- Sliding foot of a sprung post that carries a quarter of a mower's floating shell. It rises when someone lifts the shell, and a sensor under the well's floor must notice.
- Datum: floor of its well; z up.
- Well: 21.5 mm across at the floor, wider above.
- Guide: a fixed sleeve from z 9 to z 41.5, bore 13.65 mm below and 13.1 above. It must end the rise after 6 mm.
- Return spring round the sleeve: 20.6 mm outside, 1.3 mm wire, 8 N downward.
- Post spring: 3 mm wire, 10.8 mm inside when free and 11 mm once screwed on, so that it grips and doesn't unscrew; end turns at 3.6 mm pitch, foot at z 43. It must stay on under pull.
- Sensor magnet: 8 × 3 mm, as low as possible. The well's floor is 3 mm thick, and the top of the sensor's board is at z -11.
- Loads: 71 N upward if the mower hangs from two posts; 18 N sideways at z 96.
- 32,000 a year.

The post spring has to pull as well as push, so it needs a thread and not just a seat. The top 8 mm is a round thread of 3.6 mm pitch on an 11 mm root, whose ridge lies between the coils. That gives a little over two turns of hold.

Glass-filled nylon suits both thread and sliding stem. The side load bends the thread's root by 18 N × 53 mm = 950 N mm. On about 108 mm³ that is 9 MPa, low for this material.

The stem tapers from 13.4 to 12.7 mm, like the guide's bore, and keeps about 0.25 mm of play at full rise. A flange, 20.6 mm across and 3 mm thick, carries the return spring and meets the sleeve after 6 mm. The magnet's pocket opens at the very bottom, so only the well's 3 mm floor and 8 mm of air lie between the magnet and the sensor's board. A bore from the top keeps the walls even. Two jaws in the tool form the thread.

The part in build123d (millimetres):

```python
"""Post plunger."""

import math
from build123d import *

WALL = 3  # thickness of the flange, and of the chassis round the well
MAGNET = 8
MAGNET_HEIGHT = 3
GLUE_GAP = 0.1


def peg(at, d, start, end, draft=0.0, plane=Plane.XY):
    """A round boss or hole, d across at start; it narrows by the draft towards end."""
    foot = Plane(plane.from_local_coords((*at[:2], start)), z_dir=plane.z_dir * math.copysign(1, end - start))
    length = abs(end - start)
    return Solid.make_cone(d / 2, d / 2 - length * math.tan(math.radians(draft)), length, foot) if draft else Solid.make_cylinder(d / 2, length, foot)


SPLIT_Z = 190
DECK_Z = SPLIT_Z + WALL
POST_FLOOR_Z = 155


def section(points):
    """A profile of (radius, z) corners, to be revolved about Z."""
    return Face(Wire.make_polygon([(r, 0, z) for r, z in points]))


PLUNGER_D, PLUNGER_TOP_Z, POST_SPRING_Z = 13.4, 206, 198
SPIGOT, SPIGOT_PITCH, SPIGOT_THREAD = 11, 3.6, 0.8  # root, pitch and height of the round thread that each end of the spring screws on to
SPIGOT_LENGTH = PLUNGER_TOP_Z - POST_SPRING_Z
LIFT_COIL = (20.6, 1.3, DECK_Z - POST_FLOOR_Z - WALL)


def spigot(plane):
    """The round thread that a post spring screws on to; its ridge lies between the coils."""
    with BuildSketch(plane) as rope:
        with Locations((SPIGOT_THREAD / 2, 0)):
            Circle((SPIGOT + SPIGOT_THREAD) / 2)
    return Solid.extrude_linear_with_rotation(rope.sketch.face(), plane.origin, plane.z_dir * SPIGOT_LENGTH, 360 * SPIGOT_LENGTH / SPIGOT_PITCH)


r, flange, pocket, seat = PLUNGER_D / 2, LIFT_COIL[0] / 2, (MAGNET + GLUE_GAP) / 2, POST_SPRING_Z - POST_FLOOR_Z
thread = spigot(Plane.XY.offset(seat))
with BuildPart() as plunger:
    revolve(section([(0, MAGNET_HEIGHT), (pocket, MAGNET_HEIGHT), (pocket, 0), (flange, 0), (flange, WALL), (r, WALL), (r - 0.36, seat), (0, seat)]), Axis.Z)
    add(thread)
    add(peg((0, 0), 7.2, seat + SPIGOT_LENGTH, 6, 0.5), mode=Mode.SUBTRACT)

result = plunger.part
```
